Inside a motor's brake, two coil leads must meet two socket pins that arrive from above once the housing is shut. Design the block that holds the contacts there and keeps the leads off the turning disc. 24 V, 0.33 A; 40,000 a year.

Datum: shaft axis (x sideways, y up) and the magnet's pole face.
- Pins, 1.2 mm, end at y = 21.0: one at x = 8.0, 4.9 before the pole, one at x = 11.2, 4.1 before it.
- Contacts: bought sleeves, 1.9 across, 2.8 long. Leads: 0.7 thick, coming from the coil behind the pole face.
- The magnet has a slot 5.7 wide, centred at x = 9.6, 19 deep from the pole face and open below to the coil.
- The disc turns at radius 20.5. The armature slides past in a notch 14 wide, whose flat floor is 20.8 from the axis, square to a line at 66 degrees.
- The housing's bore has radius 27. A fixed plate stands 7 mm before the pole.

The block has to insulate, locate the contacts and fit a cramped gap, so I mould it in flame-retardant PBT round the two contacts.

A tongue 5.6 wide runs 6.5 mm into the magnet's slot and sets the block sideways. The head is 6.8 square; its shoulders stop on the pole face, which fixes the contacts lengthwise and leaves 0.2 to the fixed plate.

Nothing on the block sets its height. The slot is open below and the tongue is 0.1 loose in it, so the pins could push an unglued block 0.3 mm down onto the armature and jam the brake. I therefore have the tongue's two sides glued into the slot with epoxy, in a jig that holds the top at y = 23.4 within 0.1 until the glue has set, before any pin goes in. At worst that leaves 0.2 to the armature and 0.1 to the housing's bore.

The top is at y = 23.4, so the pins go 2.4 mm into contacts 2.8 long. The head's top corner then stays just inside the housing's bore. The underside is one flat plane, parallel to the notch's floor and 21.1 from the axis. That clears the armature by 0.3 and the disc by 0.6, and leaves at least 0.6 mm of plastic under the contacts.

Two open channels, 0.9 wide and 1.6 deep, lead back from the contacts along the top. The leads lie in them with the whole block between them and the disc.

The part in CadQuery (millimetres):

```python
"""Brake terminal. Holds two contacts under the socket's pins and shields them from the disc. Its tongue is glued into the magnet body's slot, with the top held at its height by a jig; its shoulders lie on the pole.

The origin is on the top face, midway between the contacts: x = 9.6, y = 23.4 and 4.5 before the pole face in the brief's terms.
X runs against the brief's x, Y back into the magnet, Z up along the brief's y.
POLE_FACE and the third number of BRAKE_SOCKET_AT are measured from the motor's mounting face.
"""

import math
import cadquery as cq

FRAME = 60
RESIN_DRAFT = 0.6
POLE_FACE = 62.5
LEAD_SLOT = 5.7
NOTCH_ANGLE = 66
TERMINAL, TERMINAL_TOP, TERMINAL_FLOOR, TONGUE_L = (6.8, 6.8), 23.4, 21.1, 6.5  # under the brake's socket
BRAKE_CONTACT = (1.9, 2.8)
LEAD_WAY = (0.9, 1.6)
BRAKE_SOCKET_AT = (9.6, 31.6, 58, -13)
PIN_PITCH = 3.2


def polar(radius, angle):
    return radius * math.cos(math.radians(angle)), radius * math.sin(math.radians(angle))


def row(count, pitch):
    return [(k - (count - 1) / 2) * pitch for k in range(count)]


def rounded(width, depth, radius):
    return cq.Sketch().rect(width, depth).vertices().fillet(radius)


BRAKE_PINS = row(2, PIN_PITCH)
TERMINAL_AT = (BRAKE_SOCKET_AT[0], TERMINAL_TOP, BRAKE_SOCKET_AT[2])
CONTACT_PLACES = [polar(x, BRAKE_SOCKET_AT[3]) for x in BRAKE_PINS]

(wide, long), shoulder, deep = TERMINAL, POLE_FACE - TERMINAL_AT[2], TERMINAL_TOP / 3
across, up = polar(1, NOTCH_ANGLE)
axis = cq.Plane(origin=(TERMINAL_AT[0], 0, -TERMINAL_AT[1]), xDir=(-across, 0, up), normal=(0, 1, 0))

tongue = (
    cq.Workplane("XY")
    .center(0, shoulder + TONGUE_L / 2 - 1)
    .placeSketch(rounded(LEAD_SLOT - 0.1, TONGUE_L + 2, 0.4))
    .extrude(-deep, taper=RESIN_DRAFT)
)
body = (
    cq.Workplane("XY")
    .center(0, shoulder - long / 2)
    .placeSketch(rounded(wide, long, 0.4))
    .extrude(-deep, taper=RESIN_DRAFT)
)
floor = cq.Workplane(axis).box(2 * TERMINAL_FLOOR, FRAME, FRAME)
contacts = cq.Workplane("XY").pushPoints(CONTACT_PLACES).circle(BRAKE_CONTACT[0] / 2).extrude(-BRAKE_CONTACT[1])
lead_ways = (
    cq.Workplane("XY", origin=(0, 0, -LEAD_WAY[1]))
    .pushPoints(CONTACT_PLACES)
    .box(LEAD_WAY[0], FRAME / 4, LEAD_WAY[1], centered=(True, False, False))
)

terminal = tongue.union(body).cut(floor).cut(contacts).cut(lead_ways)

result = terminal
```
